A robot's collision sensor ends in a small nose, and the welding torch sits beside that axis. Design the piece that joins them. Datum: centre of the nose's face, x forward, z toward the torch; mm.

- Nose: 22 diameter, M6 thread on the axis for an M6 × 30, 10 deep; hole for a 4 mm dowel at z 7.5.
- Torch: barrel of 34 diameter, axis parallel to x at z 119, free between collars from x 22 to 68. A 4 mm dowel at x 45 enters it from the nose's side.
- A separate clamp half closes over the barrel with four M5 screws at x 32 and 58, y ±22, and needs a 2 mm gap at the barrel's axis.
- The nozzle's working point lies on the x axis at x 333. A knock there may reach 89 N across the axis.
- Light, since it counts as payload; spatter; 400 a year.

The torch must return to the same place after every change, so dowels locate it and the screws only clamp. In the cradle one dowel is enough. At the nose it is not: about a single dowel the bracket can turn until the M6 meets the side of its 6.6 mm hole. That is 0.3 mm at 7.5 mm, or 2.3° either way, and it swings the barrel by 4.5 mm. So the foot has a hole for a second 4 mm dowel, at z −7.5. Play of 0.02 mm there moves the barrel by only 0.02 × 111.5 / 15 = 0.15 mm. The brief's nose has just the one hole, so its designer is asked for another at z −7.5, 4 mm wide and 8 deep.

The bracket is one piece of milled 6061-T6. A foot 28 mm wide stands on the nose. From it an arm 22 mm wide leans forward to a half-round cradle, 44 mm long, which leaves 1 mm to each collar. Only the cradle has the full 56 mm width that its four M5 threads need. It ends 1 mm short of the barrel's axis, half of the clamp's gap.

The weakest section is just above the foot, 22 × 16 mm. A knock along z has a lever of 319 mm there: 89 × 319 / (22 × 16² / 6) = 30 MPa, about a tenth of yield. A sideways one twists it, with a shear of 89 × 319 / (0.22 × 22 × 16²) = 23 MPa. The bends of the side profile have 8 mm radii.

CAD program (build123d, mm):

```python
"""Torch bracket. Here the nose's face lies at x = 243, not at 0; y and z are as in the brief."""

import math
from dataclasses import dataclass, replace
from functools import cache
from build123d import *

FLOOR = Location()
PITCH = {3: 0.5, 4: 0.7, 5: 0.8, 6: 1, 8: 1.25, 10: 1.5, 12: 1.75}
CLEARANCE = {3: 3.4, 4: 4.5, 5: 5.5, 6: 6.6, 8: 9, 10: 11}
COUNTERBORE = {3: 6.5, 4: 8, 5: 10, 6: 11, 8: 15, 10: 18}
CAP_HEAD = {3: (5.5, 2.5), 4: (7, 3), 5: (8.5, 4), 6: (10, 5), 8: (13, 6), 10: (16, 8)}  # ISO 4762: head, key
HEX_HEAD = {8: (13, 5.3)}  # ISO 4017: flats, height
BUTTON_HEAD = {3: (5.7, 1.65, 2), 4: (7.6, 2.2, 2.5), 5: (9.5, 2.75, 3)}  # ISO 7380: head, height, key
DRILL_POINT = 0.3  # height of a 118 degree point, in diameters
FLIP = Rot(180, 0, 0)


def along_x(x=0, y=0, z=0):
    """A frame whose z runs along +x."""
    return Location(Plane((x, y, z), (0, 0, 1), (1, 0, 0)))


def along_y(x=0, y=0, z=0, way=1):
    """A frame whose z runs along +y, or along -y."""
    return Location(Plane((x, y, z), (1, 0, 0), (0, way, 0)))


def side(y):
    """The plane for a side view (x, z) at y. It looks toward -y."""
    return Plane.XZ.offset(-y)


@dataclass(frozen=True)
class Screws:
    """A pattern of like screws. Each place lies under a head, with the shank along its -z; grip is the thickness clamped."""

    m: int
    length: float
    grip: float
    places: list
    standard: str = "ISO4762"

    def on(self, frame):
        return replace(self, places=[frame * p for p in self.places])

    def copies(self, frame=FLOOR):
        return [frame * p * make_screw(self.standard, self.m, self.length) for p in self.places]

    @property
    def depth(self):
        """Of the thread that takes them."""
        return math.ceil(self.length - self.grip + 1.5 * PITCH[self.m])

    def threads(self, depth=None):
        ends = [[tuple((p * Pos(0, 0, -z)).position) for z in (self.grip, self.grip + (depth or self.depth))] for p in self.places]
        return [{"male": False, "d": self.m, "pitch": PITCH[self.m], "from": a, "to": b} for a, b in ends]


def on_side(y, points, way):
    return [along_y(x, y, z, way) for x, z in points]


DOWEL = (4, 16)
J6_AXIS = along_x()
SENSOR_NOSE_END = 243
TORCH_Z, TORCH_GRIP, CLAMP_X, CLAMP_WIDE, CLAMP_GAP = 119, 34, (266, 310), 56, 2
BRACKET_WIDE, BRACKET_FOOT, BRACKET_FOOT_END = 22, 28, 16
BRACKET_BEVEL = (BRACKET_FOOT - BRACKET_WIDE) / 2
BRACKET_SIDE = [(SENSOR_NOSE_END, -14), (265, -14), (265, 43), (296, 84), (CLAMP_X[1], 97), (CLAMP_X[1], TORCH_Z - CLAMP_GAP / 2),
                (CLAMP_X[0], TORCH_Z - CLAMP_GAP / 2), (CLAMP_X[0], 87), (249, 55), (249, 24), (SENSOR_NOSE_END, 14)]
BRACKET_WAIST_END = 89
BRACKET_SCREW = Screws(6, 30, 20, [J6_AXIS * Pos(0, 0, SENSOR_NOSE_END + 20)])
BRACKET_DOWELS = [J6_AXIS * Pos(z, 0, SENSOR_NOSE_END - DOWEL[1] / 2) for z in (7.5, -7.5)]  # about a single one the bracket could turn
TORCH_SCREW_X = (275, 301)
TORCH_SCREW_Y, TORCH_SCREW_SEAT = 22, TORCH_Z + 14
TORCH_SCREWS = Screws(5, 25, 15, [Pos(x, way * TORCH_SCREW_Y, TORCH_SCREW_SEAT) for x in TORCH_SCREW_X for way in (-1, 1)])
CRADLE_SPOT, CRADLE_SPOTS = (3.3, 1.5), on_side(-CLAMP_WIDE / 2, [(x, 102) for x in TORCH_SCREW_X], -1)
TORCH_AXIS = along_x(0, 0, TORCH_Z)
TORCH_DOWEL, TORCH_DOWEL_AT = (4, 12), Pos(sum(CLAMP_X) / 2, 0, TORCH_Z - TORCH_GRIP / 2)  # clocks the torch in its cradle
CONE_TIP = 1.5


def cornered(points):
    """An outline in which each point with a third number is chamfered by it."""
    out = []
    for k, (u, v, *cut) in enumerate(points):
        here = Vector(u, v)
        ways = [(Vector(*points[n][:2]) - here).normalized() for n in (k - 1, (k + 1) % len(points))] if cut else [Vector()]
        out += [tuple(here + way * (cut[0] if cut else 0))[:2] for way in ways]
    return out


def outline(points, plane=Plane.XY):
    """A sketch through points; each point with a third number is rounded by it."""
    area = sum(a[0] * b[1] - a[1] * b[0] for a, b in zip(points, [*points[1:], points[0]]))
    with BuildSketch(plane) as sketch:
        Polygon(*[p[:2] for p in points[:: 1 if area > 0 else -1]], align=None)
        for u, v, *radius in points:
            if radius:
                fillet(sketch.vertices().sort_by_distance((u, v, 0))[0], radius[0])
    return sketch.sketch


def turn(profile, places=(FLOOR,), mode=Mode.ADD):
    """Revolves a profile of (diameter, z) or (diameter, z, chamfer) about the z of each place."""
    with BuildPart(mode=Mode.PRIVATE) as round_part:
        revolve(outline(cornered([(d / 2, *rest) for d, *rest in profile]), Plane.XZ), Axis.Z)
    with Locations(*places):
        add(round_part.part, mode=mode)


def rod(d, z0, z1, places=(FLOOR,), mode=Mode.ADD):
    turn([(0, z0), (d, z0), (d, z1), (0, z1)], places, mode)


def hole(d, z0, z1, places=(FLOOR,)):
    rod(d, z0, z1, places, Mode.SUBTRACT)


def blind(d, depth, places):
    turn([(0, 0), (d, 0), (d, -depth), (0, -depth - DRILL_POINT * d)], places, Mode.SUBTRACT)


def clear(screws, sink=0):
    """Clearance holes, with counterbores that reach sink above the seats."""
    d, head = CLEARANCE[screws.m], COUNTERBORE[screws.m]
    top = [(0, sink), (head, sink), (head, 0)] if sink else [(0, 0)]
    turn([*top, (d, 0), (d, -screws.grip), (0, -screws.grip)], screws.places, Mode.SUBTRACT)


def tap(screws, through=0):
    """Tapped holes: through that thickness, or blind with the tap drill's run-out."""
    m, top = screws.m, -screws.grip
    if through:
        return hole(m, top - through, top, screws.places)
    core, end = round(m - PITCH[m], 1), top - screws.depth
    floor = end - math.ceil(2.5 * PITCH[m])
    turn([(0, top), (m, top), (m, end), (core, end), (core, floor), (0, floor - DRILL_POINT * core)], screws.places, Mode.SUBTRACT)


def hexagon(flats, z0, z1, mode=Mode.ADD):
    with BuildSketch(Plane.XY.offset(z0)) as sketch:
        RegularPolygon(flats / 2, 6, major_radius=False)
    extrude(sketch.sketch, z1 - z0, mode=mode)


@cache
def make_screw(standard, m, length):
    tip = min(0.12 * m, 0.6)
    shank = [(0, -length), (m, -length, tip), (m, 0)]
    with BuildPart() as screw:
        if standard == "ISO4762":
            head, key = CAP_HEAD[m]
            turn([*shank, (head, 0), (head, m, m / 10), (0, m)])
            hexagon(key, 0.45 * m, m, Mode.SUBTRACT)
        elif standard == "ISO7380":
            head, high, key = BUTTON_HEAD[m]
            turn([*shank, (head, 0), (head, 0.15 * high), (0.9 * head, 0.4 * high), (0.7 * head, 0.75 * high), (1.25 * key, high), (0, high)])
            hexagon(key, 0.35 * high, high, Mode.SUBTRACT)
        elif standard == "ISO4017":
            turn([*shank, (0, 0)])
            hexagon(HEX_HEAD[m][0], 0, HEX_HEAD[m][1])
        else:
            point = [(0, -length), (CONE_TIP, -length), (m, (m - CONE_TIP) / 2 - length), (m, 0)]
            turn([*(point if standard == "ISO4027" else shank), (0, 0)])
            hexagon(m / 2, -0.39 * min(length, 1.5 * m), 0, Mode.SUBTRACT)
    return screw.part


def bracket_side():
    return outline([(*p, 8) if k in (2, 3, 7, 8, 9) else p for k, p in enumerate(BRACKET_SIDE)], side(0))


with BuildPart() as bracket:
    extrude(bracket_side(), CLAMP_WIDE / 2, both=True)
    for way in (-1, 1):
        waist = [(-20, BRACKET_FOOT), (BRACKET_FOOT_END, BRACKET_FOOT), (BRACKET_FOOT_END + BRACKET_BEVEL, BRACKET_WIDE), (BRACKET_WAIST_END, BRACKET_WIDE),
            (BRACKET_WAIST_END, 2 * CLAMP_WIDE), (-20, 2 * CLAMP_WIDE)]
        extrude(outline([(z, way * wide / 2) for z, wide in waist], Plane(along_x(200))), 150, mode=Mode.SUBTRACT)
    blind(*CRADLE_SPOT, CRADLE_SPOTS)
    hole(TORCH_GRIP, *CLAMP_X, [TORCH_AXIS])
    clear(BRACKET_SCREW, 5)
    blind(DOWEL[0], DOWEL[1] / 2 + 2, [p * Pos(0, 0, DOWEL[1] / 2) * FLIP for p in BRACKET_DOWELS])
    blind(TORCH_DOWEL[0], TORCH_DOWEL[1] / 2 + 3, [TORCH_DOWEL_AT * Pos(0, 0, 1)])
    tap(TORCH_SCREWS)

result = bracket.part
```
